- Job: the fixed end stop for a robot's turning base. A dog on the turret runs into it from either side.
- Datum: the top of a pad on the base, 137 mm from the turning axis.
- The pad has an upright socket, 25 mm across and 32 deep. An M6 set screw enters it from the side, 12 below the pad's top.
- The dog's flat flanks run from 55 to 68 above the pad. Its screw heads pass at 70, and the ring that carries it at 77.
- A bought polyurethane bush, 25 outside, 17.5 bore and 15 long, must cushion the blow.
- The reducer's case turns 120 mm from the axis.
- Load: 18 kN sideways at the drive's peak, without lasting bend. In a crash of about 680 J it may bend, but must not snap, and is then replaced.
- 400 a year, in coolant splash.

The stop has to be strong up to 18 kN, tough beyond it, and cheap to replace. A plain round post does this, and it has no right way round. The set screw holds it in its socket. With so little room above, the turret must come off before it can be drawn.

It is turned from quenched and tempered 42CrMo4, 24.96 in diameter to slide into the socket, and 99 long. That leaves 67 above the pad, 3 under the passing screw heads.

The top 15 is reduced to 18, so the 17.5 bush grips it and ends flush with the post's own diameter. The dog presses on the bush from 55 to 67, so the lever is 61. At the socket's mouth the stress is 18,000 × 61 / 1,527 mm³ = 719 MPa, just under the roughly 750 MPa yield of this steel at this size. There is little in hand, which is intended: a harder blow bends the post there and spares the base.

The model, in FreeCAD:

```python
"""J1 stop block: origin on the post's axis at its foot, on the socket's floor, 32 below the pad's top; z points up."""

import FreeCAD as App
import Part
from FreeCAD import Vector

SLIP = 0.04  # a pilot's clearance, off the spigot

STOP_SEAT = (25, 32)  # diameter, depth from the face
STOP_BLOCK = [(STOP_SEAT[0] - SLIP, 84), (18, 99)]  # diameter, z where it ends
EDGE = 1  # chamfer of the exposed corners

(post_d, ledge), (top_d, end) = STOP_BLOCK

post = Part.makeCylinder(post_d / 2, ledge)
rims = [e for e in post.Edges if isinstance(e.Curve, Part.Circle)]
post = post.makeChamfer(EDGE, rims)

top = Part.makeCylinder(top_d / 2, end - ledge, Vector(0, 0, ledge))
rims = [e for e in top.Edges if isinstance(e.Curve, Part.Circle) and e.BoundBox.ZMin > end - 0.01]
top = top.makeChamfer(EDGE, rims)

result = post.fuse(top).removeSplitter()
Part.show(result)
```
